Balls of 2.381 mm run back under a ball nut through a channel made of two halves. This is the lower half, and it also holds the upper one in its seat.

Measured from the joint between them, with the nut's middle as centre:
- The channel is 2.8 mm in bore with its middle line in the joint. It runs straight between x = 6.2, y = 8.85 and x = −6.2, y = −8.85, and turns upward at both ends with a 3 mm bend.
- The upper half is 26 by 24 mm with 3 mm corners, and its plate is 2.2 mm thick. It has 2 mm through holes at x = 7, y = −8 and x = −7, y = 8, and 2.9 mm holes at x = ±9, y = 0 with M2.5 threads in the nut above them.
- The rail's ledge passes 3 mm below the joint. Nothing may touch it.
- The two channel halves must meet without a step. Greased; 10,000 a year.

The 3 mm under the joint decides this part. The plate is 2.2 mm thick, which leaves 0.8 mm of wall below the half-round channel and 0.8 mm of air above the ledge. The M2.5 button heads, 1.4 mm high, are sunk by 1.2 mm. They stand out 0.2 mm and still pass the ledge by 0.6 mm, with 1 mm of plastic under each head.

Acetal suits the rubbing balls, and moulding gives the curved channel and the pins in one shot. The channel's face lies on the mould's parting, so its edges are sharp where the halves meet.

Two moulded pins, 2.05 mm across and 2 mm long, line the halves up before the screws go in; the screws have too much play in their holes for that. The pins are a light press of 0.05 mm in the upper half's 2 mm holes. Loose pins of 1.85 mm would have 0.15 mm of play there, so the halves could lie 0.075 mm out of line and leave a step that the balls meet in the bends. The outline repeats that of the upper half.

The part in CadQuery (millimetres):

```python
"""Return cover. Lower half of the nut's return"""

import math
import cadquery as cq

SIDES = (-1, 1)
LEAD_IN = 0.3
AXIS_Z = 22
LEAD = 5
BALL_CIRCLE_R = 6.2
NUT_TURNS = 3.5
LEG_AHEAD = 0.1  # the screw's groove carries a ball so much further along before it lets go
LEGS = [(s * BALL_CIRCLE_R, s * (NUT_TURNS * LEAD / 2 + LEG_AHEAD)) for s in SIDES]  # the balls leave and enter on the tangent
RETURN_BORE, RETURN_BEND_R, RETURN_Z = 2.8, 3, 11  # the way back crosses under the nut at this height
RETURN_W = 26
RETURN_L = 24
RETURN_T = 2.2
RETURN_R = 3
RETURN_PINS = [(s * 7, -s * 8) for s in SIDES]
COVER_CLEAR = 2.9
COVER_SINK_D, COVER_SINK = 5.2, 1.2
COVER_HOLES = [(s * 9, 0) for s in SIDES]
PIN_D, PIN_L, PIN_PRESS = 2, 2, 0.05  # pressed into the upper half, so that the channel has no step


def return_plane():
    """The upright plane through both legs of the ball return; its origin lies on the way back."""
    across = cq.Vector(*LEGS[1], 0).normalized()
    return cq.Plane(origin=(0, 0, 0), xDir=across, normal=across.cross(cq.Vector(0, 0, 1)))


def return_way():
    """The balls' room on their way back: down one leg, across under the nut, up the other."""
    reach, high = math.hypot(*LEGS[1]), AXIS_Z - RETURN_Z
    path = (
        cq.Workplane(return_plane())
        .moveTo(reach, high)
        .lineTo(reach, RETURN_BEND_R)
        .tangentArcPoint((-RETURN_BEND_R, -RETURN_BEND_R))
        .lineTo(RETURN_BEND_R - reach, 0)
        .tangentArcPoint((-RETURN_BEND_R, RETURN_BEND_R))
        .lineTo(-reach, high)
        .wire()
    )
    return cq.Workplane("XY", origin=(*LEGS[1], high)).circle(RETURN_BORE / 2).sweep(path)


def locating_pins():
    """Up from z = 0, with a lead-in."""
    return (
        cq.Workplane("XY")
        .pushPoints(RETURN_PINS)
        .circle((PIN_D + PIN_PRESS) / 2)
        .extrude(PIN_L)
        .faces(">Z")
        .edges()
        .chamfer(LEAD_IN)
    )


result = (
    cq.Workplane("XY")
    .rect(RETURN_W, RETURN_L)
    .extrude(-RETURN_T)
    .edges("|Z")
    .fillet(RETURN_R)
    .cut(return_way())
    .faces("<Z")
    .workplane(origin=(0, 0, -RETURN_T))
    .pushPoints(COVER_HOLES)
    .cboreHole(COVER_CLEAR, COVER_SINK_D, COVER_SINK)
    .union(locating_pins())
)
```
